Design the adapter that fixes a pusher propeller to a plain 2 mm motor shaft with no flat. Distances run aft from the rotor's end face, and the shaft stands out 8 mm. A drive washer sits from 2 to 9.5 mm; its conical seat is 6.28 mm across at the mouth and loses 1 mm of radius in 4.5 mm, down to a 4.2 mm hole. The propeller's hub follows to 16.5 mm, with a 4.1 mm bore. Behind it comes a nut with an M4 x 0.7 left-hand thread, 6.5 mm deep. The adapter must pass 0.033 N m at peak and turn at 16,000 rpm, and 2.3 N of thrust pushes the propeller toward the motor. It works outdoors, and 2,000 are made each year.

With no flat to drive on, the grip has to come from friction. At a 1 mm radius, 0.033 N m is 33 N. With a friction coefficient of 0.15 that takes 220 N of squeeze. The cone's half angle is 12.5°, so the nut must pull about 220 x tan(12.5° + 8.5°) = 85 N, which is easy for an M4 thread. The angle is steeper than the 8.5° friction angle, so the cone lets go when the nut is slackened. Thrust presses the washer further up the cone.

The part is turned from 6061-T6 bar with its slit end outward: bore, cone, stud and thread in one setting, then parted off at the stud's end. This keeps the propeller true to the shaft; a bore made in a second setting, held on the stud, would take on the chuck's runout. A slit 0.6 mm wide and 7.5 mm deep lets the cone close.

The bore is 8 mm deep and takes 7 mm of shaft. At 21 mm long, the adapter reaches 5.5 mm into the nut. Its last 7 mm are threaded, so the thread starts inside the hub and the nut can clamp fully.

The model, in FreeCAD:

```python
"""Collet. z runs aft from its slit end, which lies 1 mm aft of the rotor's end face."""

import math
import FreeCAD as App
import Part
from FreeCAD import Vector

SHAFT_D = 2
COLLET_D = 6.5
COLLET_NECK = 4.5
COLLET_CONE = (0.5, 5)
COLLET_LENGTH = 21
COLLET_BORE_DEPTH = 8
COLLET_SLIT = (0.6, 7.5)
STUD_D = 4


def tan(degrees):
    return math.tan(math.radians(degrees))


def drill_point(d):
    return d / 2 / tan(59)


points = [(0, COLLET_BORE_DEPTH + drill_point(SHAFT_D)), (SHAFT_D / 2, COLLET_BORE_DEPTH), (SHAFT_D / 2, 0), (COLLET_D / 2, 0), (COLLET_D / 2, COLLET_CONE[0]),
          (COLLET_NECK / 2, COLLET_CONE[1]), (STUD_D / 2, COLLET_CONE[1] + 1), (STUD_D / 2, COLLET_LENGTH - 0.5), (STUD_D / 2 - 0.5, COLLET_LENGTH), (0, COLLET_LENGTH)]
profile = Part.Face(Part.makePolygon([Vector(x, 0, z) for x, z in points + points[:1]]))
collet = profile.revolve(Vector(0, 0, 0), Vector(0, 0, 1), 360)
slit = Part.makeBox(2 * COLLET_D, COLLET_SLIT[0], 2 * COLLET_SLIT[1],
                    Vector(-COLLET_D, -COLLET_SLIT[0] / 2, -COLLET_SLIT[1]))
collet = collet.cut(slit)

result = collet
Part.show(result)
```
